- Closes the back of a connector panel in a robot's base. The base is open to a wet floor, so the space behind the panel must be IP65.
- Datum: panel centre, u across, v up, depth from the panel's rear face.
- Panel: 232 × 220 mm. It and this part share eight M6 screws into the base, at (±105, ±99), (0, ±99) and (±105, 0).
- The base wall has a 186 × 174 mm window that this part must pass.
- Two connectors, at v −58 and 8, reach 20 mm back. A board of 160 × 48 mm, at v 50, lies 20 mm back.
- Cables up to 14.5 mm thick leave through two sealed entry frames, each 120 × 58 mm. A frame needs an 86 × 36 mm window and four M4 threads at ±51.5, ±16.
- Panel and box must come out together, held by two M4 screws.
- Build rate: 300 a year.

This is a tub with a wide flange, sand-cast in aluminium A356. Casting gives a closed shell with no welds to leak, and 300 a year pays for a pattern but not a die.

The tub is 180 × 168 mm outside, so it passes the window with 3 mm a side. Its 6 mm walls leave 168 × 156 mm for the board and connectors. Inside it is 68 mm deep, which leaves 48 mm behind the connectors for the leads to turn.

The entry frames stand at v −52 and 8. Straight behind the lower connector, a frame would overhang the floor's edge. At 60 mm pitch the two frames clear each other by 2 mm. The floor outside is milled flat for their seals. Their eight M4 threads go right through the floor into the dry space, so these screws must be set with a sealing thread locker.

The 8 mm flange is milled too, and has a groove 10 mm wide and 1.6 mm deep for a gasket, inside the screw line. Two M4 threads in it hold the panel when the eight screws are out.

The part in CadQuery (millimetres):

```python
"""Terminal box. x is u and y is v; z = 0 is the flange's seat on the base, and the panel's rear face lies at z = 8."""

import cadquery as cq

DRAFT = 1.5  # on cast walls
CLEAR = {3: 3.4, 4: 4.5, 5: 5.5, 6: 6.6, 8: 9, 10: 11, 12: 13.5, 16: 17.5}


def level(z):
    return cq.Workplane("XY", origin=(0, 0, z))


def corners(a, b):
    return [(a, b), (-a, b), (-a, -b), (a, -b)]


def oblong(width, height, r):
    return cq.Sketch().rect(width, height).vertices().fillet(r)


PANEL = (232, 220)
PANEL_SPOTS = [*corners(105, 99), (0, 99), (0, -99), (105, 0), (-105, 0)]
TUB, TUB_WALL, TUB_FLANGE_T, TUB_DEPTH, TUB_FLOOR_T = (180, 168), 6, 8, 60, 6
GASKET_WAY = (188, 176, 14)
GASKET_GROOVE = (10, 1.6)
ENTRY_V = (-52, 8)
ENTRY_WINDOW = (86, 36)
ENTRY_SPOTS = corners(51.5, 16)
TUB_TAPS = [(u, v + middle) for middle in ENTRY_V for u, v in ENTRY_SPOTS]
TUB_PANEL_TAPS = [(105, 50), (-105, -50)]  # panel and box come out of the base as one drawer


def gasket_side(more):
    """A slab as deep as the groove, bounded by a line beside the gasket's middle line."""
    width, height, r = GASKET_WAY
    return (
        level(TUB_FLANGE_T)
        .placeSketch(oblong(width + more, height + more, r + more / 2))
        .extrude(-GASKET_GROOVE[1])
    )


flange = level(0).placeSketch(oblong(*PANEL, 8)).extrude(TUB_FLANGE_T, taper=-DRAFT)
tub = (
    level(1)
    .placeSketch(oblong(*TUB, 14))
    .extrude(-(TUB_DEPTH + TUB_FLOOR_T + 1), taper=DRAFT)
)

# Rounds the corner where the tub meets the flange
skin = (
    flange.union(tub)
    .edges(cq.selectors.BoxSelector((-100, -95, -0.1), (100, 95, 0.1), boundingbox=True))
    .fillet(2)
)

room = (
    level(TUB_FLANGE_T + 2)
    .placeSketch(oblong(TUB[0] - 2 * TUB_WALL, TUB[1] - 2 * TUB_WALL, 14 - TUB_WALL))
    .extrude(-(TUB_DEPTH + TUB_FLANGE_T + 2), taper=DRAFT)
    .faces("<Z")
    .edges()
    .fillet(4)
)

groove = gasket_side(GASKET_GROOVE[0]).cut(gasket_side(-GASKET_GROOVE[0]))

entry_windows = (
    cq.Sketch()
    .push([(0, v) for v in ENTRY_V])
    .rect(*ENTRY_WINDOW)
    .reset()
    .vertices()
    .fillet(8)
)

box = (
    skin.cut(room)
    .cut(groove)
    # flange: screws and panel taps
    .copyWorkplane(level(TUB_FLANGE_T))
    .pushPoints(PANEL_SPOTS)
    .hole(CLEAR[6], TUB_FLANGE_T)
    .copyWorkplane(level(TUB_FLANGE_T))
    .pushPoints(TUB_PANEL_TAPS)
    .hole(4, TUB_FLANGE_T)
    # floor: entry taps and windows
    .copyWorkplane(level(-TUB_DEPTH))
    .pushPoints(TUB_TAPS)
    .hole(4, TUB_FLOOR_T)
    .cut(level(-TUB_DEPTH).placeSketch(entry_windows).extrude(-TUB_FLOOR_T))
)

result = box
```
